For a telescoping table lamp we need the lower bearing of the arm, riding up and down inside the column with it. The arm is 12.7 mm across and turns 122 degrees each way in the bearing; the column's bore is 22 mm, with a wire 4.5 mm wide along it whose inner face is 8.9 mm from the axis. Measured from the arm's foot, a ring ends at 12 mm and a sleeve begins at 28.4 mm, and the bearing must run freely between them under a side load of about 112 N, dry and for the lamp's life, at 3,000 a year.

The bearing slides on the column and turns on the arm, both dry, so I choose acetal. Its outside is 21.7 mm and its bore 12.9, which lets the arm's foot shift at most 0.25 mm to a side. Both are turned in one chucking to keep them concentric.

At 16 mm tall it has 0.2 mm of float at each end. Under 112 N the pressure in the bore is 112 / (12.9 x 16), or about 0.5 MPa, which is light for acetal.

A milled slot lets it pass the wire, and the wire in turn keeps it from rotating. The slot is 4.9 mm wide, 0.2 clear on each side. Its floor is 8.5 mm from the axis: 0.4 clear of the wire, with 2 mm of wall left over the arm. Chamfered ends help it into the column.

The model, in OpenSCAD:

```openscad
// Guide bush. Its lower end is at z = 0, which is 12.2 above the arm's foot.

$fn = 96;

EDGE = 0.5; // chamfer of turned pieces
GUIDE_D = 21.7; // bears on the column's bore all round
GUIDE_BORE = 12.9;
GUIDE_H = 16;
GUIDE_SLOT = 4.9; // runs along the column's wire
GUIDE_SLOT_Y = 8.5; // the slot's floor

eps = 0.01;

module bush() {
    rotate_extrude()
        polygon([
            [GUIDE_BORE / 2, 0],
            [GUIDE_D / 2 - EDGE, 0],
            [GUIDE_D / 2, EDGE],
            [GUIDE_D / 2, GUIDE_H - EDGE],
            [GUIDE_D / 2 - EDGE, GUIDE_H],
            [GUIDE_BORE / 2, GUIDE_H]
        ]);
}

module slot() {
    translate([-GUIDE_SLOT / 2, GUIDE_SLOT_Y, -eps])
        cube([GUIDE_SLOT, GUIDE_D, GUIDE_H + 2 * eps]);
}

difference() {
    bush();
    slot();
}
```
